- Carries a horizontal arm on a slotted post. It is set for height on the post, and the arm is set for reach on it.
- Datum: the post's front face, midway between its slots, level with the arm's centre line.
- Post: 60 mm wide, flat right side at x = 30, slots at x = ±15 that take M5 slot nuts.
- Arm: a bar 25 mm high and 8 mm thick. Its front face is 38 mm ahead of the post. It shifts 10 mm each way and is clamped by two M4 screws at x = -6.25 and 13.75, which enter 8.3 mm.
- A hose runs along the arm's front face and must pass freely.
- Load: 2 N down at x = -217. Either setting must hold against a 100 N push.
- While the arm's own screws are slack, its end 211 mm out may droop 1 mm at most.
- The dispenser below comes up to 60 mm under the arm's centre line.
- 50 a year.

Two adjustments meet here, and each needs its own guide while its screws are slack. I mill the part from 6061-T6 bar, front first, then the back.

A plate 63.5 x 66 x 8 mm lies on the post. Four M5 screws on 30 x 55 mm clamp it; at 4 N m they hold about 2.4 kN by friction. A lip 6.5 mm deep runs down the post's right side with 0.1 mm of play and squares the plate when pressed against it.

A block 40 mm high brings the arm forward. Its height leaves the M5 heads clear above and below, in line with a straight key. The arm lies flush in a channel 25.15 mm high, so the hose meets no edge. Over about 61 mm of guided length, the 0.15 mm of play lets the far end droop some 0.5 mm.

The M4 threads are 12 mm deep in 30 mm of solid metal. The part ends 33 mm below the arm's centre, well above the dispenser.

The model, in build123d:

```python
"""Carriage."""

from build123d import *

M3, M4, M5, M6 = 3, 4, 5, 6
PITCH = {M3: 0.5, M4: 0.7, M5: 0.8, M6: 1}
CLEARANCE = {M4: 4.5, M5: 5.5, M6: 6.6}
LEAD_IN = 0.5
COLUMN_W = 60
SLOT_PITCH = 30
ARM_H = 25
ARM_T = 8
REACH_SCREW_PITCH = 20
CARRIAGE_W, CARRIAGE_H, CARRIAGE_T = 63.5, 66, 8
CARRIAGE_LEFT = -28
CARRIAGE_SCREW_PITCH = 55
BLOCK_H, BLOCK_T = 40, 38
GUIDE_LIP = 6.5
GUIDE_PLAY = 0.1
CHANNEL_PLAY, CHANNEL_LEAD_IN = 0.15, 0.3
REACH_THREAD_L, REACH_HOLE_L = 12, 15
CARRIAGE_MID = CARRIAGE_LEFT + CARRIAGE_W / 2
CARRIAGE_RIGHT = CARRIAGE_LEFT + CARRIAGE_W
CHANNEL_H = ARM_H + CHANNEL_PLAY
GUIDE_X = COLUMN_W / 2 + GUIDE_PLAY


def grid(pitch_u, pitch_v, u=0, v=0):
    """The four corners of a hole pattern about (u, v)."""
    return [(u + i * pitch_u / 2, v + j * pitch_v / 2) for j in (-1, 1) for i in (-1, 1)]


CARRIAGE_HOLES = grid(SLOT_PITCH, CARRIAGE_SCREW_PITCH)
REACH_HOLES = [(CARRIAGE_MID + side * REACH_SCREW_PITCH / 2, 0) for side in (-1, 1)]

with BuildPart() as carriage:
    with BuildSketch(Plane.XZ), Locations((CARRIAGE_MID, 0)):
        Rectangle(CARRIAGE_W, CARRIAGE_H)
    extrude(amount=CARRIAGE_T)
    with BuildSketch(Plane.XZ), Locations((CARRIAGE_MID, 0)):
        Rectangle(CARRIAGE_W, BLOCK_H)
    extrude(amount=BLOCK_T)
    # Lip that runs along the column's right side
    with BuildSketch(Plane.XZ), Locations((GUIDE_X, 0)):
        Rectangle(CARRIAGE_RIGHT - GUIDE_X, CARRIAGE_H, align=(Align.MIN, Align.CENTER))
    extrude(amount=-GUIDE_LIP)
    chamfer(carriage.edges().group_by(Axis.Y)[-1].sort_by(Axis.X)[0], LEAD_IN)
    # Channel in which the arm lies flush
    with BuildSketch(Plane.XZ.offset(BLOCK_T)), Locations((CARRIAGE_MID, 0)):
        Rectangle(CARRIAGE_W, CHANNEL_H)
    extrude(amount=-ARM_T, mode=Mode.SUBTRACT)
    chamfer(carriage.edges().group_by(Axis.Y)[0].filter_by(Axis.X).sort_by(Axis.Z)[1:3], CHANNEL_LEAD_IN)
    with Locations(Plane.XZ.offset(CARRIAGE_T)), Locations(*CARRIAGE_HOLES):
        Hole(CLEARANCE[M5] / 2, CARRIAGE_T)
    with Locations(Plane.XZ.offset(BLOCK_T - ARM_T)), Locations(*REACH_HOLES):
        Hole(M4 / 2, REACH_THREAD_L)
        Hole((M4 - PITCH[M4]) / 2, REACH_HOLE_L)

result = carriage.part
```
